This beam is the left edge of a machine's deck, 1,650 mm long. Sizes run from its front end, outer face and underside.

- Cabinet rail below, 56 to 96 mm in: M8 bolts 85 in, at 220, 650, 1,080 and 1,510.
- Five cross members, 40 high with tops at 112: M6 screws from above, 44 in, at 25 and every 365.
- A 3 mm deck skin ends flush with the beam's top at 115.
- Two uprights on the outer face, centred at 796 and 980, movable lengthwise while fitting. Each has four M6 screws at heights 16.5 and 98.5, and brings 28 N m sideways. A 25 mm cable way enters each at height 44.
- End plates: M5, 24 in, at heights 8 and 105.
- Soffit: M4 from below, 81 in, at 15 and 75. Earth: M4, 74 in, at 545.
- 60 a year; other lengths will follow.

Nearly everything here repeats along the length, so the shape goes into an extruded 6063-T6 section. It is sawn, drilled in a jig and anodised, and another length needs no new tool. The earth thread and a 10 mm seat round it on top of the foot are masked before anodising, because the oxide would insulate the earth lead.

The body is a hollow box 30 mm wide with 3.5 mm side walls. Two T-slots in its outer face let the uprights slide before they are tightened. Set 82 mm apart, they turn 28 N m into 340 N on a pair of screws.

A 7 mm foot reaches in to the cabinet rail. If only the 90 mm behind one upright carried its moment, the foot would see 28,000 / (90 x 7² / 6) = 38 MPa, well below the alloy's proof stress. A second flange, 7 mm thick with its top at 72, gives the cross members a seat and seven turns of M6 thread.

The outer 17 mm of the top stands 3 mm higher and hides the skin's edge. Screw ports in the section take the end plates' M5 threads.

CAD program (CadQuery, mm):

```python
"""Left deck beam. x = 0 lies 95 behind its front end, and x runs toward that end; y runs inward from the outer face, z up from the underside."""

import math
import cadquery as cq

BOTH = (-1, 1)
PITCH = {3: 0.5, 4: 0.7, 5: 0.8, 6: 1, 8: 1.25, 10: 1.5, 12: 1.75}
CLEARANCE = {3: 3.4, 4: 4.5, 5: 5.5, 6: 6.6, 8: 9}
DECK_W, DECK_FRONT, DECK_L, DECK_H = 892, -95, 1650, 115
DECK_REAR = DECK_FRONT + DECK_L
DECK_BEAM_W, DECK_BEAM_WALL, DECK_RIM = 30, 3.5, 17
DECK_FOOT_W, DECK_FOOT_T, LEDGE_W, LEDGE_T = 96, 7, 55, 7  # inner flanges
SLOT_SPAN, SLOT_OPEN, SLOT_W, SLOT_LIP, SLOT_DEPTH = 82, 6.2, 11, 3, 9.2  # T-slot 6
SLOT_HEIGHTS = [DECK_H / 2 + s * SLOT_SPAN / 2 for s in BOTH]
DECK_BOLT_X, DECK_BOLTS_Y = 361, [125 + 430 * k for k in range(4)]
CROSS_H = 40
CROSS_Y = [-70 + 365 * k for k in range(5)]
CROSS_BOLT_X = 402
SKIN_T = 3
DECK_PORT_D, DECK_PORT_Z = 25, 44  # cable way into the left uprights
DECK_EARTH = (372, 450)
SOFFIT_SCREW_X = 365
SOFFIT_SCREWS_Y = (-80, -20)
BRIDGE_Y, BRIDGE_GAP = 793, 94
UPRIGHT_W = 90
UPRIGHTS_Y = [BRIDGE_Y + s * (BRIDGE_GAP + UPRIGHT_W) / 2 for s in BOTH]


def span(size, middle=0):
    return middle - size / 2, middle + size / 2


def patch(section, x, y, mode="a"):
    """A rectangle between two values on each axis of a sketch."""
    section.push([(sum(x) / 2, sum(y) / 2)]).rect(abs(x[1] - x[0]), abs(y[1] - y[0]), mode=mode).reset()


def screw_ports(section, m, ports, wall=2.3):
    """Open screw ports of an extrusion: x, y and the angle toward which each opens."""
    core = m - PITCH[m]
    reach = core / 2 + 2.6
    section.push([cq.Location((x, y, 0), (0, 0, 1), angle) for x, y, angle in ports])
    section.circle(core / 2 + wall)
    section.circle(core / 2, mode="s")
    section.polygon([(0, 0), (reach, -0.6 * reach), (reach, 0.6 * reach), (0, 0)], mode="s")
    section.reset()


DECK_PORTS = [(DECK_BEAM_W - 6, 8, 135), (DECK_BEAM_W - 6, DECK_H - 10, 225)]


def deck_beam_section():
    """x inward from the outer face, y up from the cabinet."""
    wall, ledge = DECK_BEAM_WALL, DECK_H - SKIN_T - CROSS_H
    section = cq.Sketch()
    patch(section, (0, DECK_BEAM_W), (0, DECK_H - SKIN_T))
    patch(section, (0, DECK_RIM), (0, DECK_H))
    patch(section, (wall, DECK_BEAM_W - wall), (wall + 1, DECK_H - SKIN_T - wall), "s")
    patch(section, (DECK_BEAM_W, DECK_FOOT_W), (0, DECK_FOOT_T))
    patch(section, (DECK_BEAM_W, LEDGE_W), (ledge - LEDGE_T, ledge))
    for z, edge in zip(SLOT_HEIGHTS, (0, DECK_H)):
        patch(section, (0, SLOT_DEPTH + 2.5), (edge, z + math.copysign(SLOT_W / 2 + 2.5, z - edge)))
        patch(section, (SLOT_LIP, SLOT_DEPTH), span(SLOT_W, z), "s")
        patch(section, (0, SLOT_LIP), span(SLOT_OPEN, z), "s")
    screw_ports(section, 5, DECK_PORTS)
    return section.clean()


def drilled(plane, origin, d, depth, points):
    """Holes that start at the points of a plane and run along its normal, or against it where the depth is negative."""
    return cq.Workplane(plane, origin=origin).pushPoints(points).circle(d / 2).extrude(depth)


beam = cq.Workplane("YZ", origin=(-DECK_REAR, 0, 0)).placeSketch(deck_beam_section()).extrude(DECK_L)

# Lengthwise places count to the rear from x = 0
cabinet = [(-y, DECK_W / 2 - DECK_BOLT_X) for y in DECK_BOLTS_Y]
cross_members = [(-y, DECK_W / 2 - CROSS_BOLT_X) for y in CROSS_Y]
soffit = [(-y, DECK_W / 2 - SOFFIT_SCREW_X) for y in SOFFIT_SCREWS_Y]
earth = [(-DECK_EARTH[1], DECK_W / 2 - DECK_EARTH[0])]
ends = [(y, z) for y, z, _ in DECK_PORTS]
cables = [(-y, DECK_PORT_Z) for y in UPRIGHTS_Y]

result = (
    beam
    .cut(drilled("XY", (0, 0, 0), CLEARANCE[8], DECK_FOOT_T, cabinet))
    .cut(drilled("XY", (0, 0, DECK_H - SKIN_T - CROSS_H), 6, -LEDGE_T, cross_members))
    .cut(drilled("XY", (0, 0, 0), 4, DECK_FOOT_T, soffit + earth))
    .cut(drilled("YZ", (-DECK_FRONT, 0, 0), 5, -14, ends))
    .cut(drilled("YZ", (-DECK_REAR, 0, 0), 5, 14, ends))
    .cut(drilled("XZ", (0, 0, 0), DECK_PORT_D, -DECK_BEAM_W, cables))
)
```
